A locker stands on a lower one, and a part at each bottom corner stops it sliding off. This is the hand for the front left and rear right: 2,000 a year.

Datum: the vertical line where two planes meet, 1.5 mm outside the lower locker's front and left faces when it is centred; z 0 is 10 mm below that locker's top. Below z 10, keep at least 1.5 mm from the centred locker. Nothing may reach below z 0, where screw heads begin.

The upper cabinet's walls lie 2 mm inside the planes, from z 10 upward. M5 screws with 9.5 mm heads hold the part at z 25: one 17 mm from the datum along the front, one 71.5 mm along the side. The door's lower edge passes at z 42.5.

On a bare floor, the four parts carry the loaded cabinet, 165 N each.

An angle around the corner stops sliding in both directions, and one screw in each leg holds it. Inside, the legs are 33 mm long in front and 85 mm along the side, enough to reach past both screws.

The walls lie 2 mm further in than the legs, so something must bridge that space. Loose spacers would get lost, so each hole sits in a dimple pressed 2 mm inward. Its 10 mm flat bears on the wall, and outside, the recess takes most of the screw head.

The part is 40 mm high, from z 0 to 2.5 mm under the door. The free ends are sloped at the foot and clipped at the top.

It is galvanised sheet, 1.5 mm thick, punched and dimpled on a turret, folded once and tumbled. The dimples stay clear of the fold. The unequal legs are why there are two hands.

The model, in OpenSCAD:

```openscad
/* Left stacking corner. */

$fn = 96;

PLATE = 1.5; // thickness of the sheet
PLAN = 600; // the locker below
PLAY = 3; // its play between the stacking corners
POCKET = (PLAN + PLAY) / 2;
DIMPLE_D = 10; // the corners stand off the walls on dimples, so that they pass a lapped top
DIMPLE_H = 2;
HALF = POCKET - DIMPLE_H;
SKIRT = 10; // the stacking corners reach this far down, and end above the screw heads of a like top
FLANGE = 30; // width of the upper cabinet's flanges; the screws sit midway across them
HOLE = 5.8;
SCREW_X = HALF - FLANGE / 2;
SIDE_Y = 230;
CORNER_H = SKIRT + FLANGE;
CORNER_SHORT = 33; // inside lengths of its legs
CORNER_LONG = 85;
CORNER_CLIP = 4;
TOE_H = 8; // slopes at the legs' lower ends
TOE_SHORT = 15;
TOE_LONG = 24;
CORNER_HOLE_Z = SKIRT + FLANGE / 2;
EPS = 0.01;

// A round form with a flat top and walls at 45 degrees, its foot sunk by EPS.
module emboss(d, h) {
    translate([0, 0, -EPS])
        cylinder(h = h + EPS, r1 = d / 2 + h + EPS, r2 = d / 2);
}

// The free end of a stacking corner's leg, from its foot to its top.
function corner_end(length, toe) = [
    [length - toe, 0],
    [length, TOE_H],
    [length, CORNER_H - CORNER_CLIP],
    [length - CORNER_CLIP, CORNER_H]
];

// The side view of a leg, from beyond the bend to its free end, as a wide block.
module leg(length, toe) {
    linear_extrude(height = 3 * CORNER_LONG, center = true)
        polygon(concat([[-2 * PLATE, 0]], corner_end(length, toe), [[-2 * PLATE, CORNER_H]]));
}

// A quarter of a circle about the centre of the bend.
function bend(r, from, to) = [
    for (i = [0 : $fn / 4])
        let (a = from + (to - from) * i / ($fn / 4))
        [PLATE + r * cos(a), PLATE + r * sin(a)]
];

// The bent sheet, seen from above.
module sheet() {
    polygon(concat(
        [[-PLATE, CORNER_LONG + EPS]],
        bend(2 * PLATE, 180, 270), // outside
        [[CORNER_SHORT + EPS, -PLATE], [CORNER_SHORT + EPS, 0]],
        bend(PLATE, 270, 180), // inside
        [[0, CORNER_LONG + EPS]]
    ));
}

// Places children at the screw hole of each leg, with z pointing inward.
module at_screws() {
    translate([POCKET - SCREW_X, 0, CORNER_HOLE_Z]) rotate([-90, 0, 0]) children();
    translate([0, POCKET - SIDE_Y, CORNER_HOLE_Z]) rotate([0, 90, 0]) children();
}

module corner() {
    difference() {
        union() {
            intersection() {
                linear_extrude(height = CORNER_H) sheet();
                rotate([90, 0, 0]) leg(CORNER_SHORT, TOE_SHORT);
                rotate([90, 0, 90]) leg(CORNER_LONG, TOE_LONG);
            }
            at_screws() emboss(DIMPLE_D, DIMPLE_H);
        }

        // a hollow dimple with a screw hole on each leg
        at_screws() {
            translate([0, 0, -PLATE]) emboss(DIMPLE_D, DIMPLE_H);
            cylinder(h = 2 * (DIMPLE_H + EPS), d = HOLE, center = true);
        }
    }
}

corner();
```
